A drone's fuselage is glued together from a belly and a back, each of 1.5 mm plastic sheet. This part joins them along the tank bay, one on each side.

- The halves meet edge to edge in a plane that falls 2.5° toward the nose.
- Half widths between the inner faces at the seam, with x forward: 78.6 mm at x −63, 88.5 at 0, 102.5 at 100, 112.5 at 200, 114.4 at 225. Close to the seam the walls stand nearly upright.
- Free length: from a fuel panel that ends at x −65 to a frame at x 226.
- It must guide the back into line as it is lowered on to the belly, then hold the glued seam.
- The frames carry the bay's main loads. Light cables get taped to the inner face.
- Petrol vapour is possible.
- 100 a year.

The seam is only 1.5 mm wide, far too little to glue edge to edge, so the joint needs a lap behind it. I make the strip 14 mm high: 7 mm is bonded into the belly first, and the other 7 mm stands up as a guide and glue face for the back.

It follows the curve of the wall from x −63 to 225, which clears the panel by 2 mm and the frame by 1 mm. About 1 mm of thickness is enough, since the frames carry the main loads and leave the strip only what the sheet passes across the seam, and a thin strip gives a little as the back comes down. The outer face leaves 0.1 to about 0.2 mm for glue.

The section is symmetrical about the seam plane, so the same piece turned over fits the other side.

Sintered PA12 takes the curve without a tool, which suits 100 a year, and petrol does not attack it.

The model, in build123d:

```python
"""Tank seam strip. X runs forward along the sloping seam plane from the brief's x = 0, Y outward from the fuselage's middle, Z square to the seam, which lies at Z = 0."""

import functools
import math
from bisect import bisect
from build123d import *

HULL_WALL = 1.5
BOND = 0.15  # glue line
NOSE_X = 900
NOSE_Z = 199
HULL_RAKE = 2.5
BACK_DRAFT = 1.5
HULL = ((-240, 51, 211, 294, 2.8, 2.5), (-170, 62, 200, 297, 2.8, 2.5), (-100, 74, 190, 301, 2.8, 2.5), (0, 90, 178, 306, 2.8, 2.5),
        (100, 104, 168, 312, 2.8, 2.5), (200, 114, 160, 317, 2.8, 2.5), (300, 120, 154, 321, 2.8, 2.5), (390, 120, 151, 322, 2.8, 2.5),
        (480, 115, 149, 320, 2.8, 2.5), (570, 104, 148, 313, 2.8, 2.5), (660, 86, 149, 299, 2.8, 2.5), (740, 65, 152, 279, 2.8, 2.5),
        (800, 46, 157, 259, 2.6, 2.4), (850, 28, 166, 237, 2.4, 2.3), (878, 17, 176, 221, 2.2, 2.2), (893, 9, 187, 210, 2, 2),
        (898, 5, 193, 204, 2, 2), (900, 2, 197, 201, 2, 2))
SEAM_STRIPS, SEAM_STRIP_W = {"Stern": (-233, -101), "Tank": (-63, 225), "Deck": (231, 519), "Pack": (525, 701), "Nose": (762, 870)}, 14  # from x to x


def cos(degrees):
    return math.cos(math.radians(degrees))


def tan(degrees):
    return math.tan(math.radians(degrees))


SIDES = (1, -1)  # above and below the seam


def parting(x):
    """Height of the fuselage's widest line."""
    return NOSE_Z + (NOSE_X - x) * tan(HULL_RAKE)


@functools.cache
def row_slopes(rows):
    steps = [b[0] - a[0] for a, b in zip(rows, rows[1:])]
    rates = [[(v - u) / h for u, v in zip(a[1:], b[1:])] for a, b, h in zip(rows, rows[1:], steps)]
    return [rates[0], *([(p * k + q * h) / (h + k) for p, q in zip(a, b)] for a, b, h, k in zip(rates, rates[1:], steps, steps[1:])), rates[-1]]


def row_at(rows, x, depth=0):
    """Half width, bottom, top and the two fullnesses at x, at a depth under the surface."""
    def smooth(x):
        k = min(max(bisect([r[0] for r in rows], x) - 1, 0), len(rows) - 2)
        h = rows[k + 1][0] - rows[k][0]
        t = (x - rows[k][0]) / h
        return [(1 + 2 * t) * (1 - t) ** 2 * a + t * (1 - t) ** 2 * h * p + t * t * (3 - 2 * t) * b + t * t * (t - 1) * h * q
                for a, b, p, q in zip(rows[k][1:], rows[k + 1][1:], *row_slopes(rows)[k:k + 2])]
    return [v + way * depth * math.hypot(1, b - a) for v, a, b, way in zip(smooth(x), smooth(x - 0.5), smooth(x + 0.5), (-1, 1, -1, 0, 0))]


def hull_y(x, z, depth=0):
    half, bottom, top, above, below = row_at(HULL, x, depth)
    n, far = (above, top) if z > parting(x) else (below, bottom)
    return (half - max(z - parting(x), 0) * tan(BACK_DRAFT)) * max(1 - ((z - parting(x)) / (far - parting(x))) ** n, 0) ** (1 / n)


HULL_FIT = HULL_WALL + BOND
name = "Tank"

first, last = SEAM_STRIPS[name]
half, wires = SEAM_STRIP_W / 2, []
for x in (first + (last - first) * k / 8 for k in range(9)):
    middle, edge = row_at(HULL, x, HULL_WALL + 0.1)[0], min(hull_y(x, parting(x) + way * half, HULL_FIT) for way in SIDES)
    outline = (middle, 0), (edge, half), (edge - 0.9, half), (middle - 1, 0), (edge - 0.9, -half), (edge, -half)
    wires.append(Wire.make_polygon([(x / cos(HULL_RAKE), y, z) for y, z in outline]))
with BuildPart() as strip:
    add(Solid.make_loft(wires))

result = strip.part
```
